- Holds one radar sensor on the steel frame of a field tractor. There are three places, and one part should serve them all.
- Sensor: back 136 × 84 mm, four M6 threads on 100 × 50 mm about its centre, which is the datum. Mass 0.32 kg.
- Two places: the sensor hangs under a steel tube 60 mm wide, with corners rounded at 8 mm, whose underside is 170 mm above the datum.
- Third place: the sensor stands above the rear edge of an upright 10 mm steel plate. That edge runs from 58 mm below the datum, where its corner is rounded at 15 mm, down past 170 mm, and the plate's outer face is 24 mm beside the datum. A round flange is bolted on that face later, and reaches up to 3 mm past the edge from 104 to 156 mm below the datum.
- Brush may push on the sensor with 500 N, square to its face.
- Mud, stones, hosing.
- 30 a year.

One flat shape can hang or stand, so a laser-cut S355 plate with a stem does for all three places. It is welded at the stem's end and turned over for the third.

The head copies the sensor's back, 136 × 84 mm, and shields it. Four 6.6 mm holes take the M6 screws. The stem reaches 170 mm from the sensor's centre. It is 48 mm wide, and the tube's underside is flat over 44 mm, so the welds that carry the load run along the stem's two broad faces. Half of that width is 24 mm, so in the third place the stem's edge lies flush with the upright plate's outer face, and the flange passes over it. A bead on that seam would hold the flange off its seat, so the weld is a fillet along the plate's inner face, about 97 mm long. With a 4 mm throat, 500 N loads it with 61 Nm / 6270 mm³ along its length and 7 Nm / 259 mm³ across, 37 MPa in all.

Brush decides the thickness. 500 N at 170 mm bends a 48 × 10 mm section with 85 Nm / 800 mm³ = 106 MPa. At 5 mm it would be 425 MPa, and the stem would stay bent. The head meets the stem in a 20 mm radius.

The model, in build123d:

```python
"""Radar plate, about the sensor's centre. The stem points down, as in the third place; the two that hang are turned half round."""

from build123d import *

SIDES = (-1, 1)  # left, right
CUT = Mode.SUBTRACT


def corners(x, y):
    return [(a * x, b * y) for a in SIDES for b in SIDES]


def bores(places, d, start, end, plane=Plane.XY, mode=CUT):
    """Round holes, or bosses, square to a plane."""
    add([plane * Solid.make_cylinder(d / 2, abs(end - start), Plane((x, y, min(start, end)))) for x, y in places], mode=mode)


def outline(points, radius=0):
    """A face with straight sides; a third number at a corner is its own radius."""
    with BuildSketch() as sketch:
        Polygon(*[p[:2] for p in points], align=None)
        for p in points:
            if r := p[2] if len(p) > 2 else radius:
                fillet(sketch.vertices().sort_by_distance((*p[:2], 0))[0], r)
    return sketch.face()


def prism(face, start, end, plane=Plane.XY, mode=Mode.ADD):
    extrude(plane.offset(start) * face, end - start, dir=plane.z_dir, mode=mode)


def mirrored(points):
    return points + [(-p[0], *p[1:]) for p in points[::-1] if p[0]]


CLEAR = {3: 3.4, 4: 4.5, 6: 6.6, 8: 9, 10: 11, 12: 13.5, 16: 17.5, 20: 22}


def plate(face, thick, *holes):
    """A flat piece with holes of (diameter, places)."""
    with BuildPart() as flat:
        prism(face, 0, thick)
        for d, places in holes:
            bores(places, d, 0, thick)
    return flat.part


FRAME_T = 10
RADAR_BOLTS = corners(50, 25)
RADAR_HALF, RADAR_STEM = (68, 42), (24, 170)  # half of a radar's back; half the width of its plate's stem, and the stem's reach

(x, y), (stem, reach) = RADAR_HALF, RADAR_STEM

result = plate(outline(mirrored([(stem, -reach, 0), (stem, -y - 25, 20), (x, -y, 10), (x, y, 10)])), FRAME_T, (CLEAR[6], RADAR_BOLTS))
```
